- Control panel of a bench chiller. It also shuts the front of the box with the mains terminals.
- Datum: cabinet's middle at bench level; x to the right seen from the rear, z up, in mm.
- Side walls' returns behind it, edges at x ±61: M4 threads at x ±68, z 275 and 528.
- Deck rim: hangs outside it down to z 545, its inner face 2 mm outside the returns.
- Air grille below: ends at z 250 and comes off separately.
- Temperature controller: standard 71 × 29 cut-out at x 0, z 380.
- Three snap-in rockers: cut-outs 13 wide × 19.2 high at x -15, 15 and 45, z 335.
- Fuse holder: 12 mm thread at x -45, z 335.
- Inside: earth tab at x -30, z 290; wire clip at x 13, z 285.
- Spills from the deck must run down outside.
- It is wired on the bench, then fitted. 1,000 a year.

Controller, switches and fuse sit on one flat sheet, so it can be wired on the bench and screwed on complete. The material is 1.2 mm DC01, punched and powder coated.

- **Outline.** The panel is 155 mm wide and laps 16.5 mm of each return, where four 5 mm holes take the screws. It starts at z 250.8, 0.8 mm above the grille, so either comes off alone. Its top is at z 553, and the deck's rim covers the last 8 mm against spills.
- **Thickness.** Of the 2 mm between returns and rim, the sheet leaves 0.8 mm.
- **Cut-outs.** Some 70 µm of powder on each edge narrows an opening by 0.14 mm. Those for controller and rockers are therefore punched 0.2 mm over their standard sizes, so that the painted openings are not undersized. The fuse holder's hole is 12.5 mm.
- **Studs.** Two 4 mm holes take clinched studs for the earth tab and the wire clip. They go in before the powder, which is masked off their threads and off the earth tab's seat, so that the tab lies on bare steel.

The part in CadQuery (millimetres):

```python
"""Front panel. x and z run from the brief's datum; y = 0 is the inner face, which lies on the returns, and +y points outward."""

import cadquery as cq

BOTH = (-1, 1)
PANEL_W = 155
PANEL_SCREW_X = 68
SEAM = 0.8
INTAKE_TOP = 250
FRONT_SCREW_Z, PANEL_TOP = (275, 528), 553  # the deck's rim laps the panel's top and sheds spills outside it
SHEET = 1.2
CLEAR = {3: 4, 4: 5}
HOLE_PLAY = 0.5
CONTROLLER_CUT = (71, 29)
CONTROLLER_Z = 380
ROCKER_CUT = (13, 19.2)
ROCKER_X = (-15, 15, 45)
SWITCH_Z = 335
FUSE_X = -45
FUSE_D = 12
PAINT_PLAY = 0.2
EARTH = (-30, 290)
LOOM_CLIP_REACH = 13
LOOM_CLIP = (LOOM_CLIP_REACH, 285)

bottom = INTAKE_TOP + SEAM

panel = (
    cq.Workplane("XZ")
    .pushPoints([(0, (bottom + PANEL_TOP) / 2)])
    .rect(PANEL_W, PANEL_TOP - bottom)
    .pushPoints([(i * PANEL_SCREW_X, z) for i in BOTH for z in FRONT_SCREW_Z])
    .circle(CLEAR[4] / 2)
    .pushPoints([(0, CONTROLLER_Z)])
    .rect(*[size + PAINT_PLAY for size in CONTROLLER_CUT])  # standard 71 x 29 instrument cut-out
    .pushPoints([(x, SWITCH_Z) for x in ROCKER_X])
    .rect(*[size + PAINT_PLAY for size in ROCKER_CUT])
    .pushPoints([(FUSE_X, SWITCH_Z)])
    .circle((FUSE_D + HOLE_PLAY) / 2)
    .pushPoints([EARTH, LOOM_CLIP])
    .circle(4 / 2)
    .extrude(-SHEET)
)

result = panel
```
